Below the rail that carries a brake, a second rail shares the braking load. A tie plate links the two. Design the second rail.

- It fits between two posts, 25 mm square aluminium 6063 tubes whose facing sides are 815 mm apart, and lies flush with them. The joints are permanent.
- Positions are from the front post's face, at the rail's mid-height. Tie plate on the outer side: M4 screws at 55 and 83 mm. Gusset on the inner side: one M4 screw at 69 mm.
- Through the tie plate it takes up to 33 N m, half of the brake's torque.
- Spare M4 holes along the front half, on the outer side and on top, let the team add fittings later.
- Indoor use; one a year.

An 815 mm length of 25 × 25 × 2 tube in 6063-T6 fills the gap, lies flush with the posts and is welded to both.

The 33 N m comes in near the front end and bends the rail with at most 30 N m, or 23 MPa over 1,308 mm³. That is well below the 65 MPa or so that remains beside a weld.

The three screws get rivet nuts in countersunk 6 mm holes, as the 2 mm wall is too thin for a thread. They sit at mid-height, where bending stress is lowest. They are drilled after welding, to match the plates.

Thirteen spare holes start at 130 mm and follow every 15 mm, by turns in the outer side and on top. They also let hot air out while the ends are welded shut. Plain 4.5 mm holes could not hold an M4 screw: they have no thread, and no nut can be got into the closed tube. So they are 6 mm, countersunk like the other three, and a rivet nut can be set from outside wherever a fitting comes. The first hole on top, at 145 mm, leaves about 1,100 mm³ there; 27 N m then makes 25 MPa, still well below 65 MPa.

The model, in build123d:

```python
"""Lower rail."""

import math
from collections import namedtuple
from build123d import *

TUBE, TUBE_WALL = 25, 2
HALF = TUBE / 2
X_POST = -80
X_REAR = 785
Z_LOWER = 590
X_POST_MID = X_POST + HALF
HOLE_STEP = 30
TIE_PLATE_X = (0, 28)
GUSSET_SCREWS = [(X_POST_MID, 420), (X_POST_MID, 540), (14, Z_LOWER - HALF)]
X, Y, Z = Vector(1, 0, 0), Vector(0, 1, 0), Vector(0, 0, 1)
CUT, ON_FLOOR = Mode.SUBTRACT, (Align.CENTER, Align.CENTER, Align.MIN)
PITCH = {3: 0.5, 4: 0.7, 5: 0.8, 6: 1, 8: 1, 16: 1}
RIVET_NUT_D = 6
RIVET_NUT_HEAD = 7
Bore = namedtuple("Bore", "at along d depth kind", defaults=["drill"])  # kind: drill, sunk, ream, tap (through), blind (tapped) or pocket (blind and plain)
Tube = namedtuple("Tube", "length bores bevels", defaults=[(), (0, 0)])


def tan(degrees):
    return math.tan(math.radians(degrees))


def block(x0, x1, y0, y1, z0, z1, mode=Mode.ADD):
    with Locations(((x0 + x1) / 2, (y0 + y1) / 2, (z0 + z1) / 2)):
        Box(abs(x1 - x0), abs(y1 - y0), abs(z1 - z0), mode=mode)


def pin(at, along, d, length, mode=Mode.ADD):
    with Locations(Plane(at, z_dir=along)):
        Cylinder(d / 2, length, align=ON_FLOOR, mode=mode)


def drill(bores):
    for b in bores:
        pin(b.at, b.along, b.d, b.depth, CUT)
        if b.kind == "sunk":
            with Locations(Plane(b.at, z_dir=b.along)):
                Cone(RIVET_NUT_HEAD / 2, 0, RIVET_NUT_HEAD / 2, align=ON_FLOOR, mode=CUT)
        if b.kind in ("blind", "pocket"):
            pitch = PITCH[b.d] if b.kind == "blind" else 0
            core, depth = b.d - pitch, b.depth + 3 * pitch
            pin(b.at, b.along, core, depth, CUT)
            with Locations(Plane(Vector(b.at) + Vector(b.along) * depth, z_dir=b.along)):
                Cone(core / 2, 0, core / 2 / tan(59), align=ON_FLOOR, mode=CUT)


def nut_hole(x, face):
    return Bore(X * x + face * HALF, -face, RIVET_NUT_D, TUBE_WALL, "sunk")


def hole_rows(first, count):
    """Spare rivet-nut holes at half steps, in the outer (-Y) and the upper face by turns."""
    return [nut_hole(first + k * HOLE_STEP / 2, Z if k % 2 else -Y) for k in range(count)]


LOWER_RAIL = Tube(X_REAR - X_POST - 2 * TUBE, [*(nut_hole(x - X_POST - TUBE, -Y) for x in TIE_PLATE_X), nut_hole(GUSSET_SCREWS[2][0] - X_POST - TUBE, Y),
                                               *hole_rows(75 - X_POST - TUBE, 13)])
tube = LOWER_RAIL

start, end = (HALF * tan(b) for b in tube.bevels)
with BuildPart() as part:
    with BuildSketch(Plane.XZ):
        Polygon((-start, -HALF), (tube.length - end, -HALF), (tube.length + end, HALF), (start, HALF), align=None)
    extrude(amount=HALF, both=True)
    inside = HALF - TUBE_WALL
    block(-TUBE, tube.length + TUBE, -inside, inside, -inside, inside, CUT)
    drill(tube.bores)

result = part.part
```
